Just above a robot's elbow, on the side toward which the forearm folds, the upper arm's cover needs a separate dark piece, 100 a year. Take the elbow axis as datum, with y rearward and z up. The elbow's sleeve is 76 mm in diameter. The forearm folds forward to 130°, so the arm's skin, which this piece continues, recedes from 32 mm ahead of the axis at z = 90 to 18 mm at z = 55. The front cover ends along a line from the skin at z = 106 to y = -19, z = 104, where its corner is rounded to 14 mm, and from there to y = 3, z = 28. The rear cover has two screw holes facing forward at x = ±22, z = 78, on the plane y = 3. It is out in the rain.

This piece fills a gap in the curved front cover, so its outline is that gap's, set off for a seam of 0.3 to 0.4 mm, with a 14 mm radius at the upper corner. Its wall is 2.5 mm thick and follows the receding skin, so it stays out of the folding forearm's way.

Below, it is cut to a radius of 40.5 mm round the elbow axis, 2.5 mm clear of the sleeve.

The screws come from the rear cover, whose plane lies well behind this piece's own edge at that height. Two 7 mm bosses therefore reach back from the skin to y = 3, with blind pilot holes of 2.3 mm for tapping screws. No head shows on the front. Nylon powder printing makes thin shell and free-standing bosses in one go, and a separate piece can be painted black without masking.

CAD program (CadQuery, mm):

```python
"""Inner elbow cover. The origin is the shoulder's centre, 280 above the elbow axis: a height z over that axis is z - 280 here."""

import math
import cadquery as cq

UPPER_ARM = 280
TWIST_SEAM = 88
PILOT_HOLE = 2.3  # for ST2.9 screws in nylon
WALL, SEAM = 2.5, 0.6


def centred(*rows):
    return tuple((z, -half, half, front, back, full) for z, half, front, back, full in rows)


ARM = centred((-252, 35, -9, 33, 2.8), (-225, 36, -18, 35, 2.7), (-190, 38, -32, 37, 2.4), (-150, 41, -41, 41, 2.2), (-118, 42, -43, 43, 2.1), (-TWIST_SEAM - 0.5, 43, -44, 44, 2.1))
ARM_SPLIT, INNER_ELBOW = 3, ((-60, -172), (-19, -176), (3, -252), (-60, -252))
CORNER_R = 14
ELBOW_D = 76
POST_D = 7
INNER_POSTS = ((22, -202), (-22, -202))


def section(z, x0, x1, y0, y1, full):
    def curve(v):
        return math.copysign(abs(v) ** (2 / full), v)

    def place(t):
        return cq.Vector((x0 + x1) / 2 + (x1 - x0) / 2 * curve(math.cos(t)), (y0 + y1) / 2 + (y1 - y0) / 2 * curve(math.sin(t)), z)

    edges, spans = [], 12
    for first in (math.pi / 4, math.pi / 4 + math.pi):
        fine = [place(first + k * math.pi / 400) for k in range(401)]
        run = [0]
        for a, b in zip(fine, fine[1:]):
            run.append(run[-1] + (b - a).Length)
        points, i = [fine[0]], 0
        for k in range(1, spans):
            s = run[-1] * k / spans
            while run[i + 1] <= s:
                i += 1
            points.append(fine[i] + (fine[i + 1] - fine[i]) * ((s - run[i]) / (run[i + 1] - run[i])))
        points.append(fine[-1])
        ways = [(place(t + 0.001) - place(t - 0.001)).normalized() * (run[-1] / spans) for t in (first, first + math.pi)]
        edges.append(cq.Edge.makeSpline(points, tangents=ways, parameters=list(range(spans + 1)), scale=False))
    return cq.Wire.assembleEdges(edges)


def even(rows, count=10):
    """Rows at even steps, on curves that pass through the given ones and never overshoot them."""
    steps = [math.hypot(b[0] - a[0], max(abs(v - u) for u, v in zip(a[1:5], b[1:5]))) for a, b in zip(rows, rows[1:])]
    rates = [[(v - u) / h for u, v in zip(a, b)] for a, b, h in zip(rows, rows[1:], steps)]
    slopes = [rates[0], *([2 * p * q / (p + q) if p * q > 0 else 0 for p, q in zip(a, b)] for a, b in zip(rates, rates[1:])), rates[-1]]
    out = []
    for i in range(count):
        s, k = i * sum(steps) / (count - 1), 0
        while k < len(steps) - 1 and s > steps[k]:
            s, k = s - steps[k], k + 1
        t, h = s / steps[k], steps[k]
        out.append([(1 + 2 * t) * (1 - t) ** 2 * a + t * (1 - t) ** 2 * h * p + t * t * (3 - 2 * t) * b + t * t * (t - 1) * h * q for a, b, p, q in zip(rows[k], rows[k + 1], slopes[k], slopes[k + 1])])
    return out


def body(rows, wall=0.0):
    """A smooth solid through the rows; with a wall, the room inside it, which runs past both open ends."""
    rows = [list(r) for r in rows]
    if wall:
        def slope(k, i):
            below, above = rows[max(k - 1, 0)], rows[min(k + 1, len(rows) - 1)]
            return (above[i] - below[i]) / (above[0] - below[0])

        rows = [[r[0], *(r[i] + wall * math.hypot(1, slope(k, i)) * (1 if i % 2 else -1) for i in range(1, 5)), r[5]] for k, r in enumerate(rows)]
        rows[0][0] -= 1
        rows[-1][0] += 1
    return cq.Workplane(obj=cq.Solid.makeLoft([section(*r) for r in even(rows)]))


# the arm's shell, cleared around the elbow
elbow = cq.Workplane("YZ", origin=(-60, 0, -UPPER_ARM)).circle((ELBOW_D + 5) / 2).extrude(120)
arm_shell = body(ARM).cut(body(ARM, WALL)).cut(elbow)

# the cover's outline, seen from the side
corners = [(y - SEAM / 2, z - SEAM / 2) for y, z in INNER_ELBOW]
outline = (
    cq.Workplane("YZ")
    .polyline(corners)
    .close()
    .extrude(100, both=True)
    .edges(cq.selectors.NearestToPointSelector((0, *corners[1])))
    .fillet(CORNER_R)
)

# bosses from the split out to the skin, each with a blind pilot hole
posts = (
    cq.Workplane("XZ", origin=(0, ARM_SPLIT, 0))
    .pushPoints(INNER_POSTS)
    .circle(POST_D / 2)
    .extrude(200)
    .intersect(body(ARM, WALL / 2))
)
pilots = (
    cq.Workplane("XZ", origin=(0, ARM_SPLIT + 1, 0))
    .pushPoints(INNER_POSTS)
    .circle(PILOT_HOLE / 2)
    .extrude(12.5)
)

result = arm_shell.intersect(outline).union(posts).cut(pilots)
```
